- The part: the fixed seat of a backflow preventer's downstream check. Flow is along +z, and z 0 is the seat's upstream face.
- Body bore: 35.6 mm up to z 3, then a 25° lead-in to 34 mm from z 4.7 on. A 30 × 2 O-ring seals in the 34 mm part.
- The upstream check's bore is also 34 mm. This module must not go in there, nor in backwards.
- A retainer presses on the upstream face between 27.4 and 30.6 mm diameter.
- Cage: a ring of 27.3 mm bore from z 7.55 to 9.4, with two opposite gates 6.5 mm wide and 30.8 mm across. It must come off by hand for service.
- Disc: soft, 24.4 mm across, its face at z 11.0 when shut. It should be dented 0.3 mm.
- Backpressure 18 bar: 716 N on the sealing edge.
- The service chamber lays the bore's top bare up to z 3.5. From there a screwdriver must be able to prise the module out.
- Water to 70 °C; 20,000 a year.

Acetal suits a wet seat with fine detail, and injection moulding gives the lip, lugs and grooves in one shot. Slides form the lugs and the pry groove; no flash may cross the lip.

The lip stands at z 11.3, 0.3 mm into the disc, with a flat from 22 to 23 mm diameter. 

The upstream rim is 35 mm across and enters neither 34 mm bore, so the module cannot go in backwards here, or seat first upstream. Cage first it could still enter upstream; the other module must bar that. Behind the rim a groove 2 mm wide, down to 30.4 mm, takes the screwdriver. A 33.8 mm land then backs the O-ring.

The O-ring sits on a 30.6 mm step, which leaves it 1.7 mm, a 15% squeeze; the cage's ring closes the groove. A 27 mm spigot passes through that ring and carries two lugs, 6 mm wide, 1.5 mm thick and 30.4 mm across. They enter the gates and lock with a twist.

CAD program (OpenSCAD, mm):

```openscad
// Second check seat.

$fn = 96;

MOULD_R = 0.4;
MODULE_D = 33.8;
SEAT_FLANGE = 5;
SEAT_GLAND_D = 30.6;
SEAT_STEP = 7.4;
SEAT_SPIGOT = 27;
SEAT_END = 10.9;
SEAT_LIP = 11.3;
SEAT_BORE = 22;
SEAT_MOUTH = 25.6;
// a screwdriver behind the rim prises the second check out
SEAT_RIM_T = 1.5;
PRY_GROOVE_D = 30.4;
PRY_GROOVE_W = 2;
KEY_RIM_D = 35;  // the second seat's rim enters neither bore
LOCK_Z = 9.4;
LOCK_W = 6;
LOCK_D = 30.4;

FILLET_STEPS = 12;

// Arc of radius r in the inside corner p, on the way from a to b.
function inside_fillet(a, p, b, r) =
    let (
        u = (a - p) / norm(a - p),
        v = (b - p) / norm(b - p),
        half_angle = acos(u * v) / 2,
        centre = p + (u + v) / norm(u + v) * r / sin(half_angle),
        start = atan2(u.y, u.x) - 90,
        sweep = 180 - 2 * half_angle
    )
    [for (i = [0 : FILLET_STEPS])
        let (t = start - sweep * i / FILLET_STEPS)
        centre + r * [cos(t), sin(t)]];

// Half the section of a round piece about z, from [diameter, z] points;
// a third number is the fillet radius of an inside corner.
module section(points) {
    half = [for (p = points) [p[0] / 2, p[1]]];
    polygon([for (i = [0 : len(points) - 1])
        each len(points[i]) == 3
            ? inside_fillet(half[i - 1], half[i], half[i + 1], points[i][2])
            : [half[i]]]);
}

SEAT_INSIDE = [
    [SEAT_BORE, SEAT_LIP],
    [SEAT_BORE + 0.2, SEAT_END - 1],
    [SEAT_BORE + 1, SEAT_STEP + 0.5],
    [SEAT_MOUTH - 0.6, SEAT_FLANGE - 0.5],
    [SEAT_MOUTH, 0]
];
rim = KEY_RIM_D;

land = SEAT_RIM_T + PRY_GROOVE_W;

// inside corners: the pry groove and the gland's foot, then the spigot's foot
outline = concat(SEAT_INSIDE, [
    [rim - 0.8, 0],
    [rim, 0.4],
    [rim, SEAT_RIM_T],
    [PRY_GROOVE_D, SEAT_RIM_T + 0.1, MOULD_R],
    [PRY_GROOVE_D, land - 0.1, MOULD_R],
    [MODULE_D, land],
    [MODULE_D, SEAT_FLANGE],
    [SEAT_GLAND_D, SEAT_FLANGE, MOULD_R],
    [SEAT_GLAND_D, SEAT_STEP],
    [SEAT_SPIGOT, SEAT_STEP, MOULD_R],
    [SEAT_SPIGOT, SEAT_END],
    [SEAT_BORE + 2.4, SEAT_END],
    [SEAT_BORE + 1, SEAT_LIP]
]);

module seat() {
    rotate_extrude()
        section(outline);
}

// two lugs of the twist lock
module lugs() {
    translate([0, 0, LOCK_Z])
        linear_extrude(height = SEAT_END - LOCK_Z)
            intersection() {
                difference() {
                    circle(d = LOCK_D);
                    circle(r = SEAT_SPIGOT / 2 - 1);
                }
                square([MODULE_D, LOCK_W], center = true);
            }
}

union() {
    seat();
    lugs();
}
```
